Four of these guide each sprung drive unit of an AGV up and down on 60 mm pins. The datum is the top of the chassis plate, 938 mm over the floor. An 18 mm flange with a 78.5 mm bore is bolted down on it and welded to the sleeve, which hangs through an 80 mm hole and inside a coil spring of 90 mm bore. Each pin runs in two bought bushes, 65 mm outside and 40 mm long. The tyres pull with up to 2.8 kN per sleeve at floor level. The unit's socket, normally 179 mm below the datum, must be stopped after rising 25 mm. There is room up to 470 mm above the datum. Forty are needed a year, for indoor use.

The pull acts far below the guide, so the bushes need a long base. The lower end sits 154 mm below the datum, where it stops the socket. A length of 560 mm puts the bush centres 520 mm apart and the top at 406 mm.

The lower bush then carries 2.8 × 1,324 / 520 = 7.1 kN, or 3 MPa on 60 × 40 mm. The upper one carries 4.3 kN.

I turn it from S355 hollow bar, to 82 mm outside and 63 mm inside. Both ends are bored to 65 mm, which leaves a 1 mm shoulder behind each bush. The lower 172 mm is turned to 78 mm: it passes the flange and the plate, and its shoulder rests on the flange. There the upper bush's 4.3 kN at 368 mm gives 60 MPa.

The model, in build123d:

```python
"""Spring sleeve. Its lower end lies on z = 0, 154 below the datum, and +Z points up.
Its bushes are 520 apart and bear 4.1 times the pull: at a drive unit's rated 9.8 kN, those of its four sleeves together drag 4 kN, against 15 kN of springs."""

import math
from build123d import *

SKIM = 2  # milled off the seats of a weldment in one clamping, after welding and stress relief
FRAME_TOP = 915
LIFT_PLATE_T = 25
LIFT_PLATE_Z = FRAME_TOP + LIFT_PLATE_T - SKIM
PLATE_T = 25  # bogie ends, yoke and carrier
YOKE_Z = 570
YOKE = (270, 600, PLATE_T - SKIM)
RING_H = 35
SEAT_T = 8
RING_SINK = 2
RING_Z = YOKE_Z + YOKE[2] + SEAT_T
RING_TOP = RING_Z + RING_H
CARRIER_Z = RING_TOP - RING_SINK
CARRIER_TOP = CARRIER_Z + PLATE_T
BUMP = 25
SOCKET_H = 100
PIN_BUSH = (65, 40)
SLEEVE_D = 82
SLEEVE_SPIGOT = 78
SLEEVE_ID = 63
SLEEVE_L = 560
SLEEVE_FLANGE = (140, 20 - SKIM)
SLEEVE_Z = CARRIER_TOP + SOCKET_H + BUMP


def contour(steps, edge, inside=False):
    """(radius, z) along steps of (diameter, from, to), with every outside corner chamfered; a gap between two steps is a cone."""
    way, points = (-1 if inside else 1), []
    for k, (d, z0, z1) in enumerate(steps):
        for z, near, into in ((z0, k - 1, 1), (z1, k + 1, -1)):
            drop = way * (d - steps[near][0]) / 2 if 0 <= near < len(steps) else math.inf
            size, cone = min(edge, drop / 2), drop < math.inf and z not in steps[near][1:]
            points += [(d / 2 - way * size, z), (d / 2, z + into * size)][::into] if drop > 0 and d and not cone else [(d / 2, z)]
    return points


def turned(outside, bore=None, edge=1):
    """A piece turned about Z from its outside steps and its bore's."""
    inner = contour(bore, edge, inside=True) if bore else [(0, outside[0][1]), (0, outside[-1][2])]
    with BuildPart() as part:
        with BuildSketch(Plane.XZ):
            Polygon(*contour(outside, edge), *inner[::-1], align=None)
        revolve(axis=Axis.Z)
    return part.part


SLEEVE_SHOULDER = LIFT_PLATE_Z + SLEEVE_FLANGE[1] - SLEEVE_Z
SPRING_SLEEVE = ([(SLEEVE_SPIGOT, 0, SLEEVE_SHOULDER), (SLEEVE_D, SLEEVE_SHOULDER, SLEEVE_L)],
                 [(PIN_BUSH[0], 0, PIN_BUSH[1]), (SLEEVE_ID, PIN_BUSH[1], SLEEVE_L - PIN_BUSH[1]), (PIN_BUSH[0], SLEEVE_L - PIN_BUSH[1], SLEEVE_L)])

result = turned(*SPRING_SLEEVE, edge=0.5)
```
